This cover closes the rear of a stand full of switchgear, lets cooling air through, and must draw straight off and hang by itself when unscrewed; one is needed for each of twelve machines a year. From the stand's middle, the floor and the legs' rear faces: magnets 25 across and 16 long are at ±825, 508 high; M5 threads face down at 0 and ±560, 100 high and 50 forward, between leg sides at ±715; side panels have their outer faces at ±953; and air springs overhang from 528 up. Fixed brackets 30 thick leave the legs at ±790, from 330 high, and rise behind the cover to 1020, while sockets, a stop button and a fan with 88 cm² of free area must stay open from 335 left to 180 right (seen from the front), 235 to 375 high. An earth wire of 2.5 mm² from the frame must bond the cover, by an M5 ring lug inside it at 640 right, 380 high.

The brackets rise behind the panel, so closed holes round them would trap it. Two notches 38 mm wide start 326 mm above the floor and run out through the top edge. They clear the brackets by 4 mm a side, and the panel comes straight off.

One opening of 560 x 200 mm, centred 80 mm to the left, frees sockets, button and fan together.

Air takes a second way through 24 upright slots of 160 x 6 mm. Their 229 cm² is 2.6 times the fan's area, so they hardly throttle it, and 6 mm is too narrow for a finger.

The sheet is 2 mm DC01, laser cut, folded and powder coated. Its top return of 15 mm passes just over the magnets and hangs on them when the screws are out. A flange 85 mm deep reaches under the rail to the three screws, and 15 mm returns stiffen the ends.

Without an earth point, a loose mains wire could make the panel live. An M5 x 12 stud on its inner face, 640 mm to the right and 380 mm above the floor, therefore takes the earth wire's lug. It is welded on before the panel is coated, and stud and sheet are masked there so that the lug sits on bare steel.

The part in CadQuery (millimetres):

```python
"""Rear panel. Open at the connector plate, slotted for the cooling air, and notched so that it draws off past the reaction brackets.

It lies with its outer face down on z = 0. Seen from the front, x runs to the right and y up; z runs toward the front.
The origin is at the stand's middle, 311.5 above the floor and 18 behind the legs' rear faces.
"""

import math
import cadquery as cq

REAR = (0, 1, 0)
FRONT = (0, -1, 0)
UP = (0, 0, 1)
LEG_X = 825
LEG_Y = 505
LEG = 220
FOOT = 250
FRAME_Z = (100, 526)
TUBE_Y = LEG_Y + 40
CATCH_H = 16
SHEET = 2
PANEL_RETURN = 15
PANEL_FLANGE = 85
PANEL_X, PANEL_Y = (leg + LEG / 2 + CATCH_H + SHEET for leg in (LEG_X, LEG_Y))
PANEL_Z = (FRAME_Z[0] - SHEET, FRAME_Z[1] - 1)
PLATE_X = -80
PLATE_W = 620
BRACKET_X = 790
BRACKET_T = 30
BRACKET_Z = (330, 500)
SCREW_CLEARANCE = 5.5  # M5
EARTH_STUD_X = 640
EARTH_STUD_Z = 380  # above the floor
EARTH_STUD_D = 5  # M5
EARTH_STUD_L = 12


def mid(pair):
    return (pair[0] + pair[1]) / 2


def span(pair):
    return pair[1] - pair[0]


def row(count, pitch, middle=0):
    return [middle + (k - (count - 1) / 2) * pitch for k in range(count)]


def fold(edge, outward, length, leg, t=SHEET):
    """A flange folded toward +z at an edge of a sheet that lies on z = 0; the inner radius is one thickness."""
    along = cq.Vector(outward).cross(cq.Vector(UP))
    c = math.sqrt(0.5)
    return (
        cq.Workplane(cq.Plane(origin=(*edge, 0), xDir=outward, normal=along))
        .moveTo(-2 * t, 0)
        .threePointArc((-2 * t + 2 * t * c, 2 * t - 2 * t * c), (0, 2 * t))
        .lineTo(0, leg)
        .lineTo(-t, leg)
        .lineTo(-t, 2 * t)
        .threePointArc((-2 * t + t * c, 2 * t - t * c), (-2 * t, t))
        .close()
        .extrude(length / 2, both=True)
    )


def panel(width, between):
    """Face down: returns at both ends and on top, and between the legs a flange that is screwed under the lower rail."""
    height = span(PANEL_Z)
    lower_edge = cq.Workplane("XY", origin=(0, -height / 2, 0))
    part = lower_edge.box(width - 4 * SHEET, height - 2 * SHEET, SHEET, centered=(True, False, False))
    part = part.cut(lower_edge.rect(between, 4 * SHEET).extrude(SHEET))

    # bend relief
    part = part.cut(
        lower_edge.pushPoints([(s * (between / 2 + SHEET), 0) for s in (-1, 1)])
        .rect(2 * SHEET, 6 * SHEET)
        .extrude(SHEET)
    )

    for s in (-1, 1):
        part = part.union(fold((s * width / 2, -1.5 * SHEET), (s, 0, 0), height - 3 * SHEET, PANEL_RETURN))
    part = part.union(fold((0, height / 2), REAR, width - 6 * SHEET, PANEL_RETURN))
    return part.union(fold((0, -height / 2), FRONT, between, PANEL_FLANGE))


def make_front_panel():
    screw_holes = (
        cq.Workplane("XZ", origin=(0, -span(PANEL_Z) / 2, PANEL_Y - (TUBE_Y + 20)))
        .pushPoints([(x, 0) for x in row(3, 560)])
        .circle(SCREW_CLEARANCE / 2)
        .extrude(-SHEET)
    )
    return panel(2 * PANEL_X, 2 * LEG_X - FOOT).cut(screw_holes)


plate_opening = (
    cq.Workplane("XY")
    .center(PLATE_X, 0)
    .rect(PLATE_W - 60, 200)
    .extrude(PANEL_RETURN)
    .edges("|Z")
    .fillet(10)
)

air_slots = (
    cq.Workplane("XY")
    .pushPoints([(x, 0) for middle in (-480, 480) for x in row(12, 16, middle)])
    .slot2D(160, 6, 90)
    .extrude(PANEL_RETURN)
)

notch = cq.Sketch().rect(BRACKET_T + 8, span(PANEL_Z)).vertices().fillet(3)
notch_y = BRACKET_Z[0] - 4 - mid(PANEL_Z) + span(PANEL_Z) / 2
bracket_notches = (
    cq.Workplane("XY")
    .pushPoints([(-BRACKET_X, notch_y), (BRACKET_X, notch_y)])
    .placeSketch(notch)
    .extrude(PANEL_RETURN)
)

# welded to the inner face before coating; the sheet round it stays bare for the earth wire's lug
earth_stud = (
    cq.Workplane("XY", origin=(EARTH_STUD_X, EARTH_STUD_Z - mid(PANEL_Z), SHEET))
    .circle(EARTH_STUD_D / 2)
    .extrude(EARTH_STUD_L)
)

result = make_front_panel().cut(plate_opening).cut(air_slots).cut(bracket_notches).union(earth_stud)
```
